Bars of 5 to 75 mm, rings of 70 to 180 mm bore and discs of 70 to 180 mm all have to be held by the same three jaws of a lathe chuck, 12,000 jaws a year. Each sits on a slide 21.97 mm wide, located by a cross tenon 12.68 mm wide, 5 mm high and 18 mm long, and by a lengthwise groove 7.94 mm wide and 3.5 mm deep; M8 threads lie 28 mm either side of the tenon's centre, which travels from 45 to 87 mm from the chuck's axis. The jaws stand 120 degrees apart, may rise 54 mm above the slide, and grip with 7 kN each, once with 37 kN.

Three kinds of work call for a jaw that can be turned end for end, so tongue, cross slot and screws are symmetrical about its middle. It is 86 mm long. The nose lies 43 mm from the tenon, and 30 degree bevels let three noses close on a 5 mm bar.

The jaw steps down from 39 to 27.5 and 16 mm. Curved risers 27 and 56 mm behind the nose open inside rings; turned round, they close on discs. The nose is ground hollow to R10, so bars over 20 mm bear on both its edges. It stands 0.04 mm closer in front to allow for tipping.

Forged 16MnCr5, milled, case hardened and ground, resists wear at the grip. The screw heads are sunk 8.5 mm. With 37 kN at the very front, the inner screw sees about 20 kN. An M8 of class 12.9 tightened to 40 N m holds about 25 kN.

CAD program (FreeCAD, mm):

```python
"""Top jaw. x runs from the nose, with the tenon's centre at x = 43; z = 0 is the face that sits on the slide."""

from math import radians, tan
import FreeCAD as App
import Part
from FreeCAD import Vector

EDGE = 0.5
SLOT_W = 22
TRUE_PLAY, JOINT_PLAY = 0.03, 0.02  # the fits that centre the work: slide in the chuck's slot; tongue in its groove
ROOT_R = 0.5  # in the corners of the cross slot
JAW_L, JAW_W, NOSE_W, BEVEL = 86, SLOT_W - TRUE_PLAY, 4, radians(30)
TRUING_R, TRUING_CUT, NOSE_LEAN = 10, 0.3, 0.04  # noses ground under load: hollow, and closer in front by what the jaws tip
SCREW_X = (15, JAW_L - 15)
TENON_W = 12.7
CROSS_SLOT_DEPTH = 6
TONGUE_W = 7.94
TONGUE_H = 3
TONGUE_L = 44
RUNOUT_W, RUNOUT_DEPTH = 2.5, 0.5  # for the grinding wheel, beside the tongue
LEVELS = (39, 27.5, 16)
RISERS = ((27, 32), (56, 60))  # crown from the nose, radius
UNDERCUT_W, UNDERCUT_DEPTH, RISER_FOOT, STEP_CHAMFER = 4, 1.5, 0.4, 0.8
LANDS, LAND_R, LAND_H = (43, 73), 70, 0.3  # each step is ground as far as this arc, and lies lower beyond it
GRIP_W, GRIP_DEPTH, GRIP_DROPS = 1, 0.7, (3.5, 7, 10.8)  # grooves in the risers, below their top edge; the last lies at the foot
SERRATION_W, SERRATION_DEPTH, SERRATION_Z = 1.5, 1, range(5, 32, 4)
SEAT_D, SEAT_DEPTH, SCREW_HOLE_D = 15, 8.5, 9  # for ISO 4762 M8

X, Y, Z = Vector(1, 0, 0), Vector(0, 1, 0), Vector(0, 0, 1)


def jaw_outline(inset=0):
    """Plan of a jaw, both ends bevelled to 120 degrees."""
    run = (JAW_W - NOSE_W) / 2 * tan(BEVEL)
    side = [(inset, NOSE_W / 2), (inset + run, JAW_W / 2), (JAW_L - inset - run, JAW_W / 2), (JAW_L - inset, NOSE_W / 2)]
    return [(x, -y) for x, y in side] + side[::-1]


def riser_profile(crown, top, step):
    """Step, undercut at its riser's foot, and gripping grooves."""
    points = [(crown + JAW_L, step + LEVELS[0]), (crown, step + LEVELS[0])]
    for drop in GRIP_DROPS:
        upper, lower = top - drop + GRIP_W / 2, top - drop - GRIP_W / 2
        points += [(crown, upper), (crown - GRIP_DEPTH, upper), (crown - GRIP_DEPTH, lower), (crown, lower)]
    foot = crown + RISER_FOOT
    return points + [
        (crown, step),
        (foot, step),
        (foot, step - UNDERCUT_DEPTH),
        (foot + UNDERCUT_W, step - UNDERCUT_DEPTH),
        (foot + UNDERCUT_W, step),
        (crown + JAW_L, step),
    ]


def polygon_face(points):
    """Flat face within a closed polygon."""
    return Part.Face(Part.makePolygon(points + points[:1]))


def edges_along(shape, direction):
    """Straight edges of a box that run in a direction."""
    return [e for e in shape.Edges if abs(e.tangentAt(e.FirstParameter).dot(direction)) > 0.99]


jaw = polygon_face([Vector(x, y, 0) for x, y in jaw_outline()]).extrude(Z * LEVELS[0])

for (crown, radius), land, top, step in zip(RISERS, LANDS, LEVELS, LEVELS[1:]):
    centre = Vector(crown - radius, 0, 0)
    profile = polygon_face([Vector(x, 0, z) for x, z in riser_profile(crown, top, step)])
    riser = profile.revolve(centre, Z, 90).rotated(centre, Z, -45)
    lower_land = Part.makeCylinder(LAND_R, LAND_H, Vector(land + LAND_R, 0, step - LAND_H))
    jaw = jaw.cut(riser).cut(lower_land)
    for y in (-JAW_W / 2, JAW_W / 2):  # chamfers along the step
        chamfer = polygon_face([
            Vector(crown, y + STEP_CHAMFER, step),
            Vector(crown, y, step + STEP_CHAMFER),
            Vector(crown, y - STEP_CHAMFER, step),
            Vector(crown, y, step - STEP_CHAMFER),
        ]).extrude(X * JAW_L)
        jaw = jaw.cut(chamfer)

truing_x = TRUING_CUT - TRUING_R
truing = polygon_face([
    Vector(truing_x, 0, 0),
    Vector(truing_x - TRUING_R, 0, 0),
    Vector(truing_x + NOSE_LEAN - TRUING_R, 0, LEVELS[0]),
    Vector(truing_x, 0, LEVELS[0]),
]).revolve(Vector(truing_x, 0, 0), Z, 360)
jaw = jaw.cut(truing)
for z in SERRATION_Z:
    serration = Part.makeBox(
        2 * SERRATION_DEPTH, JAW_W, SERRATION_W, Vector(-SERRATION_DEPTH, -JAW_W / 2, z - SERRATION_W / 2)
    )
    jaw = jaw.cut(serration)

tongue_w = TONGUE_W - JOINT_PLAY
tongue = Part.makeBox(TONGUE_L, tongue_w, TONGUE_H, Vector((JAW_L - TONGUE_L) / 2, -tongue_w / 2, -TONGUE_H))
lower_edges = [e for e in edges_along(tongue, X) if e.CenterOfMass.z < -TONGUE_H / 2]
jaw = jaw.fuse(tongue.makeChamfer(EDGE, lower_edges)).removeSplitter()

runout_y = (tongue_w + RUNOUT_W) / 2
runout_l = TONGUE_L + 2
for y in (-runout_y, runout_y):
    runout = Part.makeBox(runout_l, RUNOUT_W, RUNOUT_DEPTH, Vector((JAW_L - runout_l) / 2, y - RUNOUT_W / 2, 0))
    jaw = jaw.cut(runout.makeFillet(1, edges_along(runout, Z)))
cross_slot = Part.makeBox(
    TENON_W, 2 * JAW_W, 2 * CROSS_SLOT_DEPTH, Vector((JAW_L - TENON_W) / 2, -JAW_W, -CROSS_SLOT_DEPTH)
)
jaw = jaw.cut(cross_slot.makeFillet(ROOT_R, edges_along(cross_slot, Y)))

for x, z in ((SCREW_X[0], LEVELS[0]), (SCREW_X[1], LEVELS[2])):
    seat = Part.makeCylinder(SEAT_D / 2, SEAT_DEPTH, Vector(x, 0, z), -Z)
    screw_hole = Part.makeCylinder(SCREW_HOLE_D / 2, JAW_L, Vector(x, 0, z), -Z)
    jaw = jaw.cut(seat).cut(screw_hole)

result = jaw.removeSplitter()
Part.show(result)
```
